- Lines the hollow waist gear of a robot arm, so that a Ø17 mm bunch of cables and air tubes never touches the spinning shaft.
- Datum: the turret's hub face, z up, on the waist axis. The part turns with the turret.
- Hub: bore Ø28.6 mm, 8 mm deep, with three M3 threads on Ø38 mm.
- Below it, the gear's hollow shaft has a Ø29 mm bore and ends at z = −68. It turns at up to 3,375 rpm.
- A bracket stands on the hub face 25.5 mm from the axis. Its clip holds the cables on the axis, 45 mm above the hub face.
- The cables twist by up to 165° each way inside and rub on the bore and its mouths.
- Yearly need: 400.

Cables will rub here for years, next to a shaft at 3,375 rpm. Acetal is slippery, needs no grease and turns cleanly from rod.

The tube is Ø28 mm outside, which leaves 0.5 mm all round in the shaft. A 1.5 mm wall gives a 25 mm bore for the 17 mm bunch, with room to twist. It reaches 70 mm below the hub face, so it ends 2 mm beyond the shaft and the cables never meet the rotating edge.

A short Ø28.5 mm pilot centres it in the hub with 0.1 mm of play; only that length needs to fit closely. The Ø46 mm flange is 3 mm thick, takes the three screws and stays 2.5 mm clear of the bracket. The upper mouth has a 1.5 mm chamfer, so that the cables meet no square edge as they twist on their straight way up to the clip.

The part in build123d (millimetres):

```python
"""J1 sleeve."""

import math
from typing import NamedTuple
from build123d import *

LEAD_IN = 0.5
Z = Vector(0, 0, 1)
AIR_THREAD = 9.728  # G1/8
PITCH = {3: 0.5, 4: 0.7, 5: 0.8, 6: 1, 8: 1.25, 10: 1.5, 12: 1, AIR_THREAD: 0.907}  # M12 is fine
CLEAR = {3: 3.4, 4: 4.5, 5: 5.5, 6: 6.6, 10: 11}


class Sleeve(NamedTuple):
    """Lines a hollow gear for the harness; along z, the seat of its flange on z = 0."""

    outside: float
    bore: float
    length: float
    pilot: float
    flange_d: float
    pcd: float
    nose: float = 0  # length of a half shell that the harness is tied to


def block(x0, x1, y0, y1, z0, z1):
    return Solid.make_box(x1 - x0, y1 - y0, z1 - z0, Plane((x0, y0, z0)))


def spun(profile, at=(0, 0, 0), way=Z):
    """An outline of (radius, height) turned about an axis."""
    face = Face(Wire.make_polygon([(r, 0, z) for r, z in profile]))
    return Plane(Vector(at), z_dir=way) * Solid.revolve(face, 360, Axis.Z)


def polar(radius, degrees, z=0):
    return Vector(radius * math.cos(math.radians(degrees)), radius * math.sin(math.radians(degrees)), z)


def circle_of(pcd, count, z=0, place=Location()):
    """Points on a bolt circle, the first half a step from x."""
    return [(place * Pos(polar(pcd / 2, (k + 0.5) * 360 / count, z))).position for k in range(count)]


class Holes(NamedTuple):
    """Like holes from the points `at` along `way`. kind: drill, tap, ream, sink (countersunk), spot (flat floor at `at`) or bore."""

    kind: str
    at: list
    way: Vector
    d: float
    depth: float
    through: bool = True

    @property
    def pilot(self):
        return round(self.d - PITCH[self.d], 1) if self.kind == "tap" else round(self.d - 0.2, 1) if self.kind == "ream" else self.d

    @property
    def drilled(self):
        """Depth of the drill's full diameter."""
        return self.depth + (0.5 if self.through else 2 * PITCH[self.d] if self.kind == "tap" else 1 if self.kind == "ream" else 0)

    def solids(self):
        r, core = self.d / 2, self.pilot / 2
        if self.kind == "spot":
            profile = [(r, -self.depth), (r, 0)]
        elif self.kind == "bore":
            profile = [(r + LEAD_IN, 0), (r, LEAD_IN), (r, self.depth)]
        elif self.kind == "sink":
            head = 1.12 * math.floor(self.d)  # ISO 10642
            profile = [(head, 0), (r, head - r), (r, self.drilled)]
        elif self.through:
            profile = [(r, -0.5), (r, self.drilled)]
        else:
            step = [(r, self.depth), (core, self.depth)] if core < r else []
            profile = [(r, -0.5), *step, (core, self.drilled)]
        point = 0 if self.through else 0.6 * core
        return [spun([(0, profile[0][1]), *profile, (0, profile[-1][1] + point)], p, self.way) for p in self.at]


def cut(features):
    """Takes a table of holes out of the part that is being built."""
    for kinds in (("bore", "spot"), ("drill", "tap", "ream", "sink")):
        tools = [solid for holes in features.values() if holes.kind in kinds for solid in holes.solids()]
        if tools:
            add(tools, mode=Mode.SUBTRACT)


SLEEVE_HEAD = 3
J1_SLEEVE = Sleeve(28, 25, 70, 28.5, 46, 38)


def turned(profile, holes=None):
    """A piece turned about z from its half section, then drilled."""
    with BuildPart() as piece:
        with BuildSketch(Plane.XZ):
            Polygon(*profile, align=None)
        revolve(axis=Axis.Z)
        cut(holes or {})
    return piece.part


def step_out(r, z, way):
    """The two corners of a chamfer on a shaft of radius r that ends at z; way points along the shaft."""
    return [(r - LEAD_IN, z), (r, z + way * LEAD_IN)][::way]


def step_in(r, z, way):
    """The same at the mouth of a bore."""
    return [(r, z + way * LEAD_IN), (r + LEAD_IN, z)][::way]


def sleeve_profile(sleeve):
    bore, outside, pilot, flange = sleeve.bore / 2, sleeve.outside / 2, sleeve.pilot / 2, sleeve.flange_d / 2
    end = SLEEVE_HEAD + sleeve.nose
    mouth = [(pilot, SLEEVE_HEAD), (pilot, end), (bore + 1, end), (bore, end - 1)] if sleeve.nose else [(bore + 1.5, end), (bore, end - 1.5)]
    return [*step_in(bore, -sleeve.length, 1), *step_out(outside, -sleeve.length, 1), (outside, -7.5), (pilot, -7), (pilot, 0), (flange, 0), *step_out(flange, SLEEVE_HEAD, -1), *mouth]


def sleeve_holes(sleeve):
    return {"screws": Holes("drill", circle_of(sleeve.pcd, 3, SLEEVE_HEAD), -Z, CLEAR[3], SLEEVE_HEAD)}


sleeve = J1_SLEEVE

with BuildPart() as piece:
    add(turned(sleeve_profile(sleeve), sleeve_holes(sleeve)))
    if sleeve.nose:
        add(block(0, sleeve.pilot, -sleeve.pilot, sleeve.pilot, SLEEVE_HEAD, SLEEVE_HEAD + sleeve.nose), mode=Mode.SUBTRACT)

result = piece.part
```
